Gas is drawn by syringe from a warm, closed glass vial. Design the piece that seals the vial's mouth and that the needle pierces.

1. It lies between the glass rim, flat from 21.5 to 24.5 mm diameter, and the flat ceiling of a screw cap with a 2 mm needle hole on the axis.
2. The cap's seat is 26.5 mm in diameter and reaches 2.0 mm down from the ceiling. Below it the bore widens, then narrows to thread crests of 26.3 mm.
3. It stays in the cap when the cap is turned over, yet goes in and out by hand.
4. The cap advances 3 mm a turn and is tightened by feel, with no stop.
5. It seals 1.6 bar at 80 °C, after three punctures by needles of up to 0.8 mm.
6. It is autoclaved at 121 °C and wiped with 70% ethanol.
7. Yearly need: 30,000, plus spares.

A slit that must close again, at 80 °C and after autoclaving, calls for a soft, heat-resistant rubber: silicone of 45 Shore A.

The shape is a plain disc, 26.6 mm across and 2 mm thick, die-cut from cured sheet. Being 0.1 mm larger than the seat, it is gripped with nearly 1 N against a weight of 0.013 N, and it still bends past the crests under a fingertip. If the seat comes out large, the crests hold it, unless they are large too.

Thickness is set by the hand on the cap. A squeeze of 22.5% is 0.45 mm here, or 54 degrees of turn, which can be felt. A 1 mm disc would allow only 27 degrees. A 3 mm disc would stand out of the seat.

At that squeeze the rubber presses on the rim with at least 1.8 MPa × 0.225 = 0.4 MPa, against 0.16 MPa of gas. Sealing after three punctures has to be tested.

The model, in FreeCAD:

```python
"""Septum."""

import FreeCAD as App
import Part
from FreeCAD import Vector

SEPTUM_D = 26.6
SEPTUM_T = 2

septum = Part.makeCylinder(SEPTUM_D / 2, SEPTUM_T)

result = septum
Part.show(result)
```
